Two of these short shafts, one from each side, hinge a robot's wrist to its upper arm. That makes 800 a year.

All distances are from the robot's middle plane. The wrist's ear has a 50 mm bore from 84 to 114, and a flat seat at 114 inside an 80 mm recess. A cap closes the recess and leaves room out to 127. Eight M6 threads lie in the seat on radius 32.5. In the arm, a taper roller bearing 40 × 68 × 19 stands from 47 to 66, and a lip seal for a 50 mm shaft from 68 to 76. A sealing cap's floor ends at 42.

The bearings' preload is set at assembly with shims of about 0.5 mm under the shaft, and fitters must be able to pull the shaft to change one. Count on 10 kN across the bearing.

Bearing and seal fix the diameters, and the load is light for them: 10 kN at 27.5 mm from the ear gives 275 N m, or 22 MPa in a 50 mm round. I turn the shaft from 42CrMo4 and grind the fits, because the seal's lip runs on the 50 mm part.

The shoulder between 40 and 50 mm presses on the bearing's inner ring. With the 0.5 mm shim it stands at 66. Both diameters are ground to slide, 39.985 and 49.97 mm, so the shaft can come out without dragging the bearing along.

A flange 78 in diameter and 6 thick spreads over the seat and leaves room for the screw heads under the cap. It has eight 6.6 mm holes, and two M6 threads on the same circle. Screws driven into those push the shaft off its seat when a shim has to be changed. The surface is blackened.

CAD program (FreeCAD, mm):

```python
"""Wrist shaft. z = 0 is the flange's inner face, 114.5 from the robot's middle plane with the 0.5 shim, and z points outward."""

import math
import FreeCAD as App
import Part
from FreeCAD import Vector

Z = Vector(0, 0, 1)


def polar(radius, angle):
    return radius * math.cos(math.radians(angle)), radius * math.sin(math.radians(angle))


def ring(radius, count, start=0):
    return [polar(radius, start + 360 * k / count) for k in range(count)]


LEAD_IN = 0.8
CLEAR = {3: 3.4, 4: 4.5, 5: 5.5, 6: 6.6, 8: 9, 10: 11, 12: 13.5, 16: 17.5, 20: 22, 24: 26}
WRIST_BEARING = (40, 68, 19)
SHIM = 0.5  # under a stub's flange, picked at assembly to preload the taper bearings
WRIST_STUB_D = 50
WRIST_STUB_W = 114
WRIST_FLANGE = (78, 6)
WRIST_SCREW_R = 32.5
WRIST_STUB_SCREWS = ring(WRIST_SCREW_R, 8, 22.5)


def turned(profile):
    """A profile of (radius, height), revolved."""
    points = [Vector(r, 0, z) for r, z in profile]
    face = Part.Face(Part.makePolygon([*points, points[0]]))
    return face.revolve(Vector(0, 0, 0), Z, 360)


def shaft_profile(steps, lead=LEAD_IN):
    """Steps of (diameter, from, to), with a chamfer on each outside corner."""
    points = []
    for k, (d, z0, z1) in enumerate(steps):
        before, after = steps[k - 1][0] if k else 0, steps[k + 1][0] if k + 1 < len(steps) else 0
        points += [(d / 2 - lead, z0), (d / 2, z0 + lead)] if before < d - 2 * lead else [(d / 2, z0)]
        points += [(d / 2, z1 - lead), (d / 2 - lead, z1)] if after < d - 2 * lead else [(d / 2, z1)]
    return [*points, (0, steps[-1][2]), (0, steps[0][1])]


def hole(at, way, d, depth):
    return Part.makeCylinder(d / 2, depth, Vector(*at), -way)


def tapped(at, way, d, depth):
    return hole(at, way, d, depth)


WRIST_SEAT_W = 47
WRIST_STUB_FIT = WRIST_STUB_D - 0.03
WRIST_CONE_FIT = WRIST_BEARING[0] - 0.015
WRIST_SHOULDER = WRIST_SEAT_W + WRIST_BEARING[2] - SHIM - WRIST_STUB_W
WRIST_SHAFT = shaft_profile([(WRIST_CONE_FIT, WRIST_SHOULDER - WRIST_BEARING[2] - 1, WRIST_SHOULDER), (WRIST_STUB_FIT, WRIST_SHOULDER, 0), (WRIST_FLANGE[0], 0, WRIST_FLANGE[1])])
WRIST_SHAFT_HOLES = [*[hole((x, y, WRIST_FLANGE[1]), Z, CLEAR[6], WRIST_FLANGE[1]) for x, y in WRIST_STUB_SCREWS],
                     *[tapped((x, y, WRIST_FLANGE[1]), Z, 6, WRIST_FLANGE[1]) for x, y in ring(WRIST_SCREW_R, 2)]]

result = turned(WRIST_SHAFT).cut(WRIST_SHAFT_HOLES)
Part.show(result)
```
